Two posts near a drone's nose hold its upper plate 51 mm above a metal bridge that carries the front leg, which makes six posts a year. Taking the bridge's top face as datum, an M3 screw comes up on the post's axis and stands 6 mm proud, and another comes down through the upper plate and stands 7 mm proud of its underside; a battery strap, 25 mm wide and 1.5 mm thick, loops round the post from 25 to 50 mm up, and the edge of the battery bay's gate passes 5.8 mm from the axis. The strap can pull sideways with 24 N when the battery surges, and a 3 g landing presses about 41 N along the post.

This post is a spacer, a screw anchor and a strap bar at once. A plain round suits all three, so I turn it from 6061 bar, 6 mm in diameter and 51 mm long. With the strap round it the radius is 4.5 mm, which stays inside the 5.8 mm to the gate.

Both ends are tapped M3, 11 mm deep, with the drill running 2 mm further. That takes the 6 and 7 mm of screw with thread to spare and leaves 25 mm solid in the middle.

The strap's pull acts about 37.5 mm up. The bending moment is 24 x 37.5 x 13.5 / 51 = 238 N mm, close to the end of the upper thread. A 6 mm round with a 3 mm hole has a modulus of 20 mm³, so the stress is 12 MPa. The landing load adds very little. Small 0.3 mm chamfers break the end edges.

The part in build123d (millimetres):

```python
"""Nose post."""

from build123d import *

PLATE_T = 3
HUB_GAP = 54
NOSE_POST_L = HUB_GAP - PLATE_T
POST_D = 6
POST_EDGE = 0.3
POST_THREAD_L = 11
DOWN = Rot(180, 0, 0)
BASE = (Align.CENTER, Align.CENTER, Align.MIN)
HANG = (Align.CENTER, Align.CENTER, Align.MAX)


def tap_both_ends(length, depth):
    """M3 in each end of a round piece that stands on z = 0, each with its drilled run-out."""
    for end in (Pos(0, 0, length), DOWN):
        with Locations(end):
            Cylinder(1.5, depth, align=HANG, mode=Mode.SUBTRACT)
            Cylinder(1.25, depth + 2, align=HANG, mode=Mode.SUBTRACT)


length = NOSE_POST_L

with BuildPart() as post:
    Cylinder(POST_D / 2, length, align=BASE)
    chamfer(post.edges().filter_by(GeomType.CIRCLE), POST_EDGE)
    tap_both_ends(length, POST_THREAD_L)

result = post.part
```
